- Roof of a patrol robot's camera ring; the pan-tilt head stands on it and the pan drive hangs under it.
- Datum: pan axis and the cap's top face; x forward, y to the right.
- Below: four pillars at radius 108, at 45 degrees to x, with M6 threads, screwed from above.
- Tubular window, 258 outside and 252 inside, ends 20 mm below the top face, with a foam ring squeezed to 2 mm over it.
- Head base on top: 140 mm foot, 50 mm spigot with 0.06 mm of play, four M6 on a 124 mm circle, on x and y, screwed from below.
- Worm drive: M4 at (-33, ±12), to be shifted slightly to set its mesh.
- Slip ring bracket: M4 at (29, ±30). Sensor: M3 at (0, -33).
- Worst load: 330 N sideways, 143 mm above the top face.
- Rain; 200 a year.

Everything here sits round one axis, and the head needs a true seat, so the cap is turned from 6061-T6 to a shallow dish, then drilled and powder-coated. The central hole, the head's 140 mm seat and the M3 and M4 threads are masked: a coat of 0.08 mm would take 0.16 mm off the hole, and the spigot has only 0.06 mm of play.

Its floor is 6 mm thick, which sinks the pillars' countersunk heads flush. The push of 330 N × 143 mm = 47 N m, aimed over a pillar, puts 47 / 0.216 = 218 N on it. Over the 38 mm from the head's foot to a pillar, a strip 60 mm wide sees some 23 MPa.

The rim is 18 mm high, which leaves the foam its 2 mm. Inside it a spigot of 249.6 mm reaches 4 mm into the window and keeps it central with 1.2 mm of play all round.

The central hole takes the head's 50 mm spigot. The worm drive's holes are 4.5 mm for M4, and that play sets the mesh. The outer top edge has a 6 mm round.

The model, in CadQuery:

```python
"""Ring cap. Drawn upside down."""

import cadquery as cq

EDGE_BREAK = 0.5  # of cut edges that a hand meets
RING_R = 130
RING_DISC_H = 18
RING_T = 3
RING_FLOOR, RING_RIM, RING_SPIGOT, RING_PLAY = 6, 9, 6, 1.2
PILLAR_R = 108
MODULE = 1
WHEEL_TEETH = 50
WORM_D = 16
WORM_OFFSET = (MODULE * WHEEL_TEETH + WORM_D) / 2
BLOCK_SCREW_PITCH = 24
HOME_SCREW_R = 33
BASE_SPIGOT_D = 50
BASE_PCD = 124
SLIP_SCREWS = (29, 60)
CLEAR = {3: 3.4, 4: 4.5, 5: 5.5, 6: 6.6, 8: 9, 10: 11}
SUNK = 2.24


def grid(pitch, centre=(0, 0)):
    """The corners of a hole pattern; a pitch of 0 leaves one row."""
    return sorted({(centre[0] + i * pitch[0] / 2, centre[1] + j * pitch[1] / 2) for i in (-1, 1) for j in (-1, 1)})


def ring_disc(edge):
    """Base or cap of the camera ring, its closed face on z = 0; the window slips over its spigot."""
    spigot = RING_R - 1 - RING_T - RING_PLAY
    hole, dish, top = BASE_SPIGOT_D, RING_R - RING_RIM, RING_DISC_H + RING_SPIGOT
    profile = [
        (hole / 2 + EDGE_BREAK, 0),
        (RING_R, 0),
        (RING_R, RING_DISC_H - EDGE_BREAK),
        (RING_R - EDGE_BREAK, RING_DISC_H),
        (spigot, RING_DISC_H),
        (spigot, top - 1),
        (spigot - 1, top),
        (dish + EDGE_BREAK, top),
        (dish, top - EDGE_BREAK),
        (dish, RING_FLOOR),
        (hole / 2 + EDGE_BREAK, RING_FLOOR),
        (hole / 2, RING_FLOOR - EDGE_BREAK),
        (hole / 2, EDGE_BREAK),
    ]
    return (
        cq.Workplane("XZ")
        .polyline(profile)
        .close()
        .revolve(360, (0, 0, 0), (0, 1, 0))
        .faces("<Z")
        .edges(cq.selectors.RadiusNthSelector(-1))
        .fillet(edge)
        .faces("<Z")
        .workplane(origin=(0, 0, 0))
        .polarArray(PILLAR_R, 45, 360, 4)
        .cskHole(CLEAR[6], SUNK * 6, 90)
    )


def block_screws():
    """The worm drive's two screws; its worm runs along y, at -x from the pan axis."""
    return grid((0, BLOCK_SCREW_PITCH), (-WORM_OFFSET, 0))


def slip_screws():
    return grid((0, SLIP_SCREWS[1]), (SLIP_SCREWS[0], 0))


cap = (
    ring_disc(6)
    .copyWorkplane(cq.Workplane("XY", origin=(0, 0, RING_FLOOR)))
    .polarArray(BASE_PCD / 2, 0, 360, 4)
    .hole(CLEAR[6])
    .pushPoints(block_screws())
    .hole(CLEAR[4])  # their play sets the worm's mesh, once the wheel is on
    .pushPoints(slip_screws())
    .hole(4)
    .pushPoints([(0, -HOME_SCREW_R)])
    .hole(3)
)

result = cap
```
